The cream machine's tub is rinsed every day with water and disinfectant, which must leave through the floor, past the electrics, and come out below the cabinet.

Heights from the counter: the inside of the tub's floor is at 280. The floor is 1 mm stainless 304 with an 8.1 mm hole. Straight below it are foam, a deck with a 12 mm hole, and the cabinet's base, whose underside is at 25. A rubber grommet of 8 mm bore sits in the base and stands 1.5 mm proud below. The joint at the tub must be tight and leave no ledge where milk can sit. A push-in stopper will be bought to suit your bore. 1,500 a year.

Nothing should be able to leak between tub and counter, so the drain is one straight pipe without joints inside the cabinet. Stainless 304, like the tub, lets it be welded in and stands up to disinfectant.

Tube of 8 × 1 mm fits the hole and the grommet, and leaves a 6 mm bore. A litre of rinsing water should run out in roughly half a minute. The wall is as thick as the tub's floor, which helps the weld.

It is sawn to 259 mm. The top is flush with the inside of the floor, so no rim holds water back. The bottom ends at height 21, which is 4 mm under the base and 2.5 mm under the grommet's lip. Drops then fall free and don't creep along the rubber.

The model, in CadQuery:

```python
"""Drain pipe, upright; z = 0 is its lower end, 21 mm above the counter."""

import cadquery as cq

PANEL = 1
FOOT_L = 24
FOOT_H = FOOT_L + PANEL
DECK_H = 234
FOAM_FLOOR = 20
DRAIN_D = 8
DRAIN_WALL = 1
DRAIN_END = FOOT_H - 4
DECK_Z = FOOT_H + DECK_H
TUB_Z = DECK_Z + FOAM_FLOOR + PANEL


bore = DRAIN_D - 2 * DRAIN_WALL
d = DRAIN_D
height = TUB_Z - DRAIN_END

result = cq.Workplane("XY").circle(d / 2).circle(bore / 2).extrude(height)
```
